- Upper of two plates on a sample turntable. It keeps 36 beakers upright while the lower plate carries them.
- Datum: the table's axis; angles from one post.
- Beakers: 38 mm across, 20 at radius 175, starting at 9 degrees, and 16 at radius 130, starting at 4 degrees, each ring evenly spaced.
- A marker pin with a 9.1 mm shank can be dropped in to mark any beaker, on that beaker's angle, at radius 95 for the outer ring and 70 for the inner.
- Twelve posts, 6 mm across and tapped M3, stand on the lower plate at radii 104 and 207, every 60 degrees. They hold this plate 20 mm above it.
- A 48 mm knob in the middle must be turned by hand from above.
- Soft edge trim covers the rim. Room: 440 mm across with the trim, as the arm's column stands 224 mm from the axis.
- A hand may press or lift the rim with 100 N.
- Drips of dilute acids, alkalis and brine; washed often.
- 150 a year.

It guides beakers rather than carrying them, and for that alone thin sheet will do. A hand on the rim asks for more, so I drew it in 3 mm stainless 304, left bare: it can be wiped and has no coating to chip at 36 hole edges. Laser cutting makes all 85 openings in one setting. It leaves sharp edges where fingers reach for beakers and knob, so all are broken by 0.25 mm on both faces before the trim goes on.

Beaker holes of 42 mm leave 2 mm round the glass. The rings are 45 mm apart, so the thinnest web between two holes is 3 mm. A diameter of 430 leaves 19 mm outside the outer holes, for the posts' screws and the trim. Pin holes are 9.5 mm and screw holes 3.4. The 110 mm opening in the middle gives fingers 31 mm round the knob.

The hand load sets the thickness. Above an outer post it goes straight into the lower plate. Midway between two posts, 207 mm apart, a rim of 1.21 mm sheet would be too weak for 100 N. Even with its ends held stiff, the 19 mm strip outside the holes would see 100 x 207 / 8 = 2590 N mm, or 560 MPa, where 304 yields at about 210. The narrow webs behind it help, but can't be trusted to make that up, so such a rim might stay bent. In 3 mm sheet the strip sees 100 x 207 / 4 = 5180 N mm, or 180 MPa, even if its ends tilt freely.

The trim is the size for 3 mm sheet, and the screws are M3 x 8, which go 5 mm into the posts. The marker pin's head rests 1.8 mm higher than it would on 1.21 mm sheet, so the pin's designer is asked for a shank longer by as much, to keep its tip at the same depth.

The model, in CadQuery:

```python
"""Upper plate."""

import math
import cadquery as cq


def polar(r, angle):
    return r * math.cos(math.radians(angle)), r * math.sin(math.radians(angle))


PLATE_T = 3  # the rim bears a hand's 100 N midway between two posts
EDGE_BREAK = 0.25
CLEAR = {3: 3.4, 4: 4.5}
PLATE_D = 430
EYE = 110
RINGS = [(175, 95, 20, 9), (130, 70, 16, 4)]  # radius of beakers, radius of pin holes, places, first angle
BEAKER_HOLE = 42
PIN_HOLE = 9.5
PIN_PLACES = [polar(radius, first + 360 * k / places) for _, radius, places, first in RINGS for k in range(places)]
SPACERS = [polar(r, 60 * k) for r in (104, 207) for k in range(6)]

plate = (
    cq.Workplane("XY")
    .circle(PLATE_D / 2)
    .circle(EYE / 2)
    .extrude(PLATE_T)
    .faces(">Z")
    .workplane()
    .pushPoints(SPACERS)
    .hole(CLEAR[3])
    .faces(">Z")
    .workplane()
    .pushPoints(PIN_PLACES)
    .hole(PIN_HOLE)
)
for radius, _, places, first in RINGS:
    plate = plate.faces(">Z").workplane().polarArray(radius, first, 360, places).hole(BEAKER_HOLE)

result = plate.edges("%CIRCLE").chamfer(EDGE_BREAK)  # rim and all openings, on both faces
```
